Exhaust air has to get from a sample chamber to a fan on the instrument's rear panel, past the drives between them. Design the passage.

Sizes are in mm: x from the centre, y back from the shut door's front face, z up from the bench. The passage runs along y at x 208, z 245. It starts on the chamber's rear wall, 1 mm stainless sheet whose back is at y 165. The grille there fits in a circle of 54. The fan's face is at y 357.5, a frame 60 square with a 57 bore, and carries a soft foam ring, 6 thick, 54 inside and 72 outside. The fan moves 38 m³/h at most and comes away with the rear panel for service.

A moving shield just behind the chamber reaches x 171, and the cover's inside is at x 278.5. The air carries ethanol vapour, and some 254 nm light comes through the grille. There is no load beyond the foam's push. Please plan for 300 a year.

A straight run between grille and fan needs only a piece of tube. I saw it from 60 mm stainless 304 tube with a 1 mm wall, 188.5 mm long. Stainless stands the ethanol and the UV, and it can be tacked by TIG to the chamber wall, which has the same thickness.

The 58 mm bore takes in the whole grille. At the fan's full 38 m³/h the air moves at 0.0106 / 0.00264 = 4 m/s. Outside, the tube passes the shield's furthest position with 178 - 171 = 7 mm to spare.

The far end is not fixed to the fan. It stops at y 353.5, 4 mm short of the fan's face, and so squeezes the 6 mm foam by a third. The rear panel and fan can then be pulled away without undoing a joint. The tube's rim meets the foam 2 mm outside the ring's inner edge and 6 mm inside its outer edge. That is not all usable margin for a panel that sits off: midway along each side the fan's frame backs only 1.5 mm of the foam's width, and the rim stands on the outer 1 mm of that. With the panel 1 mm off, the rim runs off the frame at one side and presses the foam less there. The fan sucks on the tube, so while it runs a leak at that spot draws air in and lets no vapour out.

CAD program (CadQuery, mm):

```python
"""Duct, drawn on end: z = 0 is its end on the chamber wall (y 165 in the brief), and +z runs back to the fan."""

import cadquery as cq

SHEET, THIN = 1.5, 1
DEPTH = 384
PANEL_Y = DEPTH - SHEET
WALL_Y = 164
FAN_T = 25
SEAL_SQUEEZED = 4
DUCT_D, DUCT_L = 60, PANEL_Y - FAN_T - SEAL_SQUEEZED - WALL_Y - THIN

duct = (
    cq.Workplane("XY")
    .circle(DUCT_D / 2)
    .circle(DUCT_D / 2 - THIN)
    .extrude(DUCT_L)
)

result = duct
```
